Each thumb stick of a toy remote ends in a plain round stem and needs a pad for the thumb, fitted last, from outside the closed case. Heights are from the stick's pivot: the stem is 5 mm across at its flat top at z 19, less a 0.3 mm chamfer, and widens slightly downward. A hole 2.6 mm across runs down its middle from the top. The stick tilts 25° in two directions at once, about 35° in a corner, and must then clear a trim ring that starts at a radius of 17 mm and is 8.7 mm above the pivot. The thumb pushes sideways and also presses straight down to close a switch. For two sticks per remote we need 200,000 a year.

The pad must hold on a smooth stem and carry a thumb's press. Moulded ABS is stiff enough to keep a press fit, and no screw or glue is needed after the case is closed.

The bore is 4.92 mm, 0.08 mm under the stem, and covers its top 3 mm. Less the stem's chamfer and the bore's lead-in, 0.3 mm each, it grips over 2.4 mm. A shoulder inside rests on the stem's end, so downward presses go into the stem and don't push the cap further on.

The pad is 16 mm across with its rim at z 22. The top sinks 1 mm toward an open centre 3 mm across, which keeps the thumb from sliding off. The skirt stops at z 18.8. In a corner its lowest edge is then 18.8 × cos 35° − 8 × sin 35° = 10.8 mm above the pivot, 2 mm clear of the ring.

The part in CadQuery (millimetres):

```python
"""Stick cap."""

import cadquery as cq

STEM_D = 5
STEM_TOP = 19
THUMB_D = 16
THUMB_Z = 16
THUMB_H = 6
STICK_GRIP = 0.08


def turned(profile):
    """A solid of revolution about z from its (radius, z) corners."""
    return cq.Workplane("XZ").polyline(profile).close().revolve(360, (0, 0), (0, 1))


radius, bore, top = THUMB_D / 2, (STEM_D - STICK_GRIP) / 2, THUMB_Z + THUMB_H
cap = turned([(1.5, STEM_TOP), (bore, STEM_TOP), (bore + 0.02, THUMB_Z + 0.3), (bore + 0.3, THUMB_Z),
              (bore + 1.2, THUMB_Z), (bore + 1.3, top - 2.2), (radius - 1.3, top - 1.5), (radius - 1.2, top - 3.2),
              (radius, top - 3.2), (radius - 0.1, top - 0.7), (radius - 0.8, top), (radius - 2, top), (1.6, top - 1)])

result = cap
```
